This hub carries the tape roll of a taping head. Volume: 100 a year.

Datum: z = 0 is the face that a 3 mm back flange lies against; z points to the front.
- Fixed axle, 12 mm, with two 12 x 24 x 6 bearings side by side from z = -5 to 7.
- Back flange: bore 34.3 mm, four M4 screws on radius 27, the first at 20°.
- Front disc: its back at z = 9. Its 23.97 mm pilot reaches in to z = 7 and holds the outer rings. Four M4 screws on radius 31, the first at 45°.
- A felt ring, 34 mm across, is glued on at z = -6.5 and braked with 26 N, for 0.1 N m.

Rolls weigh up to 1.5 kg, on card cores of 76 mm bore. A core must push on by hand, yet not slip against the brake.

Core, bearings and brake must share one axis, so the hub is turned from 6061-T6, with the core's seat and the bearing bore cut in the same chucking.

The drum is 75.5 mm across, 0.5 mm under the core's bore, so that card slides on. Its grip comes from four radial seats, 4.98 mm across and 10.5 mm deep, for press-in ball plungers. At 6 N each they hold 4 x 6 x 0.3 x 38 = 270 N mm, against the brake's 100.

The bearing bore is 23.99 mm and runs from z = -5 to the front. The bearings go in from there, against a 1.5 mm lip with a 21 mm hole, and the last 2 mm take the disc's pilot.

Behind the drum, a 34 mm boss passes through the flange and gives the felt its face. All eight M4 threads run through the 9 mm drum.

CAD program (CadQuery, mm):

```python
"""Reel hub. z = 0 is the face that the flange lies on."""

from math import cos, radians, sin
import cadquery as cq


def ring(count, radius, start=0):
    return [(radius * cos(radians(start + k * 360 / count)), radius * sin(radians(start + k * 360 / count))) for k in range(count)]


BIG_BEARING = (12, 24, 6)
LEAD_IN = 0.5
BIG_SEAT = BIG_BEARING[1] - 0.01
TIGHT = 0.02  # off a seat that a ball plunger is pressed into
SHEET = 1.5
AXLE_SEAT = 17
BRAKE_NUT_T = 3
BRAKE_NUT_Z = 0.5
SPRING_L = 8.5
FELT_T = 2
HUB_Z = BRAKE_NUT_Z + BRAKE_NUT_T + SPRING_L + SHEET + FELT_T
HUB_BOSS_D, HUB_LIP_D, DRUM_D, DRUM_Z, DRUM_T = 34, 21, 75.5, 22, 9  # seat for a 76 mm (3 inch) core
DETENT_D = 5
DETENT_L = 9
FLANGE_HOLES = ring(4, 27, 20)
DISC_HOLES = ring(4, 31, 45)

hub = (
    cq.Workplane("XY")
    .circle(DRUM_D / 2)
    .extrude(DRUM_T)
    .faces("<Z")
    .workplane()
    .circle(HUB_BOSS_D / 2)
    .extrude(DRUM_Z - HUB_Z)
    .faces("<Z")
    .edges()
    .chamfer(LEAD_IN)
    .faces(">Z")
    .workplane()
    .cboreHole(HUB_LIP_D, BIG_SEAT, DRUM_T - (AXLE_SEAT - DRUM_Z))
    .faces(">Z")
    .edges()
    .chamfer(LEAD_IN)
    .faces(">Z")
    .workplane()
    .pushPoints(FLANGE_HOLES + DISC_HOLES)
    .hole(4)
)

detent = (
    cq.Workplane("YZ", origin=(DRUM_D / 2, 0, DRUM_T / 2))
    .circle((DETENT_D - TIGHT) / 2)
    .extrude(-(DETENT_L + 1.5))
)
for a in range(0, 360, 90):
    hub = hub.cut(detent.rotate((0, 0, 0), (0, 0, 1), a))

result = hub
```
